The cup holds a rolling ball under one end of a small robot. Datum: the caster's centre on the cup's top face, with depths measured down.

- Steel ball, 12 mm, centre 7.0 deep. It must roll every way and not fall out when the robot is lifted.
- Four 3.175 mm balls bear on it from above, on a 5.8 mm radius, centres 2.1 deep, at 45 degrees to the line of the screw holes.
- A cover closes the top. Its round spigot has a 6.15 mm radius and is 0.5 deep. Fences between the small balls reach 2.5 deep inside a 5.85 mm radius.
- The cover is 1.3 mm thick and the circuit board above it 1.6 mm. Both have clearance holes for 2 mm screws, 15.8 apart, driven from above.
- The floor is 13.6 below the datum with the robot level, which leaves 0.6 under the ball. The robot stands on two tyres and rocks until the ball at one end touches.

The ball takes up to 12 N. Dusty tables. Moulds have two halves and no slides. 10,000 a year.

A steel ball rubs in this cup all its life, so I mould it in acetal, which slides well without grease.

The ball drops in from the top into a seat with 0.15 mm play. The mouth below is 11.2 mm across, so the 12 mm ball can't leave, and it stands 2.9 mm out of a cup 10.1 mm deep. That keeps the cup 3.5 mm off the floor with the robot level, and about 2.9 mm when it rocks onto this ball.

The four small balls sit in pockets that reach almost to the outside of the 15.4 mm body. Only 0.2 mm of wall would remain there and it wouldn't fill. I open a 2.1 mm window at each pocket instead. The edges left are about 0.5 mm thick, and the 3.175 mm balls can't pass. The windows open to the top face, so the core forms them without slides.

Two ears take 2 x 8 tapping screws. After cover and board, 5.1 mm of screw remains for a 1.6 mm pilot 5.8 mm deep.

CAD program (build123d, mm):

```python
"""Caster cup. Origin on the top face, which meets the cover; the cup hangs below it, so depths are negative z."""

import math
from build123d import *

DRAFT = 1
M2 = 2
TYRE_R = 21.5
MOTOR_H = 10
AXLE_Z = TYRE_R
BOARD_T = 1.6
BOARD_TOP = AXLE_Z - MOTOR_H / 2
BOARD_Z = BOARD_TOP - BOARD_T
CASTER_HOLES = 15.8
CASTER_D = 15.4
CASTER_EAR_D = 5.4
CASTER_BASE_T, CUP_H, CUP_EAR_H, CUP_WINDOW_W, CUP_WINDOW_H = 1.3, 10.1, 6.9, 2.1, 4.6
BALL_D, BALL_LIFT, BALL_PLAY, CUP_MOUTH_D = 12, 0.6, 0.15, 11.2  # lifted so that the tyres keep the load at every tolerance
SUPPORT_D, SUPPORT_CIRCLE_R, SUPPORTS = 3.175, 5.8, 4  # 1/8 inch balls
CASTER_PILOT, CASTER_PILOT_L = 1.6, 5.8  # for the tapping screws
CUP_Z = BOARD_Z - CASTER_BASE_T
BALL_Z = BALL_D / 2 + BALL_LIFT
SUPPORT_Z = BALL_Z + math.sqrt(((BALL_D + SUPPORT_D) / 2) ** 2 - SUPPORT_CIRCLE_R**2)


def cup_pockets():
    """Room for the support balls."""
    with BuildPart() as pockets:
        with BuildSketch():
            with PolarLocations(SUPPORT_CIRCLE_R, SUPPORTS, 45):
                Circle(SUPPORT_D / 2 + 0.1)
        extrude(amount=SUPPORT_Z - CUP_Z - SUPPORT_D / 2 - 0.1, taper=0.6)
    return pockets.part


def cup_windows():
    with BuildPart() as windows:
        with BuildSketch():
            with PolarLocations(CASTER_D / 2 - 1, SUPPORTS, 45):
                Rectangle(4, CUP_WINDOW_W)
        extrude(amount=-CUP_WINDOW_H, taper=DRAFT)
    return windows.part


ball_z, seat_r = BALL_Z - CUP_Z, BALL_D / 2 + BALL_PLAY
lip_z = ball_z - math.sqrt(seat_r**2 - (CUP_MOUTH_D / 2) ** 2)
pockets, windows = cup_pockets(), cup_windows()
with BuildPart() as cup:
    with BuildSketch():
        Circle(CASTER_D / 2)
    extrude(amount=-CUP_H, taper=0.6)
    fillet(cup.edges().sort_by(Axis.Z)[0], 0.6)
    with BuildSketch():
        SlotCenterToCenter(CASTER_HOLES, CASTER_EAR_D)
    extrude(amount=-CUP_EAR_H, taper=DRAFT)
    with BuildSketch(Plane.XZ):
        with BuildLine():
            Polyline((CUP_MOUTH_D / 2, lip_z), (CUP_MOUTH_D / 2, -CUP_H), (0, -CUP_H), (0, 0), (seat_r + 0.1, 0), (seat_r, ball_z))
            RadiusArc((seat_r, ball_z), (CUP_MOUTH_D / 2, lip_z), seat_r)
        make_face()
    revolve(axis=Axis.Z, mode=Mode.SUBTRACT)
    add(pockets, mode=Mode.SUBTRACT)
    add(windows, mode=Mode.SUBTRACT)
    with GridLocations(CASTER_HOLES, 0, 2, 1):
        CounterSinkHole(CASTER_PILOT / 2, M2 / 2 + 0.05, CASTER_PILOT_L, 90)

result = cup.part
```
